The still half of a slip ring rides on top of a turning spindle and has to be kept from turning with it, against a drag of 0.02 N m, while a 5 mm measuring cable is led down from it. Taking the spindle axis and the height of the cap's side socket as zero, the socket is a 10.1 mm hole running inward from 28 to 17 mm radius, with an M4 set screw from below at 22 mm radius; a fixed guide eye at 80 mm radius, 10.4 mm wide across and 13 mm long radially, spans 428 to 442 mm below it. The cap travels 235 mm down and 5 mm up from there, the cable must not be bent tighter than 20 mm, and two machines a year each need one, in damp air.

One bent tube can do both jobs: it slides in the eye as a torque arm and carries the cable inside. The load is tiny, 0.02/0.08 = 0.25 N at the eye, so the cable and the eye decide the size.

Stainless tube of 10 x 1 mm has an 8 mm bore for the 5 mm cable and 0.4 mm of play in the eye. It stands up to damp and wiping without a coating that would wear off in the eye.

The tube starts at 17 mm radius, which puts 11 mm of it in the cap's socket, where the set screw keeps it from turning. It runs out to 80 mm and turns straight down in a single bend of 25 mm centre radius, two and a half times its diameter. The cable sets that size: drawn against the inside of the bore, it bends at 25 - 4 + 2.5 = 23.5 mm, 3.5 mm over its limit. A bend of twice the diameter, 20 mm, would leave it 18.5 mm, 1.5 mm under the limit.

It ends 454 mm below the socket. With the cap 5 mm up, 7 mm still shows under the eye, so it cannot slip out. Both ends are deburred for the cable.

The part in build123d (millimetres):

```python
"""Stay."""

from build123d import *

spindle_z = 320
thread_to = 475
top_h = 135
lid_h = 9
top_z = spindle_z + thread_to
swivel_z = top_z + top_h + lid_h + 1
stay_d = 10
stay_wall = 1
stay_bend = 25  # on the centre line; the cable inside bends at 23.5 or more
stay_r = 80
stay_from = 17
stay_z = 24
stay_end_z = 510
stay_drop = swivel_z + stay_z - stay_end_z

with BuildPart() as stay:
    with BuildLine(Plane.XZ):
        FilletPolyline((stay_from, 0), (stay_r, 0), (stay_r, -stay_drop), radius=stay_bend)
    with BuildSketch(Plane.YZ.offset(stay_from)):
        Circle(stay_d / 2)
        Circle(stay_d / 2 - stay_wall, mode=Mode.SUBTRACT)
    sweep()

result = stay.part
```
